Two halves of a spacecraft's skin, both 2.5 mm PPSU sheet, meet along the edges of a polyhedron. We need a piece behind the joint that centres one half on the other and carries load across it.

At these joints a square face meets a hexagonal one, and the skin turns through 54.7°. Measured inside, the edge is 162 mm long, its corner is sharp, and folds run off from both ends. Some of the hexagons have an access opening that begins 20.5 mm from the inside corner; nothing may show in it.

The upper half with its load weighs 2.5 kg and sees 15 g, 368 N in all. Assume that only three of the pieces share it. Six are needed a year, and they must join permanently to both halves, reached through the openings.

The skin is PPSU, so I make the strap of PPSU too: it can be welded to both halves, and it expands with them. Six a year are cut by laser from 2 mm sheet and bent hot, with no tool beyond a bending edge.

The bend is 54.7°, to lie flat on both faces. Its outer radius of 5 mm keeps it clear of the sharp corner, so the strap seats on its legs. Each leg is 18 mm, which gives a broad strip for weld spots and ends 2.5 mm short of the access openings. A length of 130 mm stays 16 mm clear of the folds at each end.

With three straps sharing 368 N, each carries 123 N across a section of 130 × 2 mm, about 0.5 MPa of direct pull. Bending adds more: the pull runs straight from one leg's welds to the other's, and with welds at the very ends of the legs it passes 6.6 mm from the middle of the bend. That is 123 × 6.6 = 812 N mm on a modulus of 130 × 2² / 6 = 86.7 mm³, about 9 MPa. The sum is about 10 MPa, where PPSU yields at about 70 MPa. Stiffness and weld area matter here, not strength.

CAD program (CadQuery, mm):

```python
"""Seam strap."""

import math
import cadquery as cq

LAP, LAP_RADIUS = (130, 18, 2), 5
SQUARE_BEND = math.degrees(math.acos(math.sqrt(1 / 3)))  # from a hexagon to the next face


def turned(point, angle):
    a = math.radians(angle)
    return (point[0] * math.cos(a) - point[1] * math.sin(a), point[0] * math.sin(a) + point[1] * math.cos(a))


bend = SQUARE_BEND

length, leg, thickness = LAP
setback = LAP_RADIUS * math.tan(math.radians(bend / 2))  # from the corner to the ends of the bend

result = (
    cq.Workplane("YZ")
    .moveTo(-leg, 0)
    .lineTo(-setback, 0)
    .tangentArcPoint(turned((setback, 0), bend), relative=False)
    .lineTo(*turned((leg, 0), bend))
    .lineTo(*turned((leg, thickness), bend))
    .lineTo(*turned((setback, thickness), bend))
    .tangentArcPoint((-setback, thickness), relative=False)
    .lineTo(-leg, thickness)
    .close()
    .extrude(length / 2, both=True)
)
```
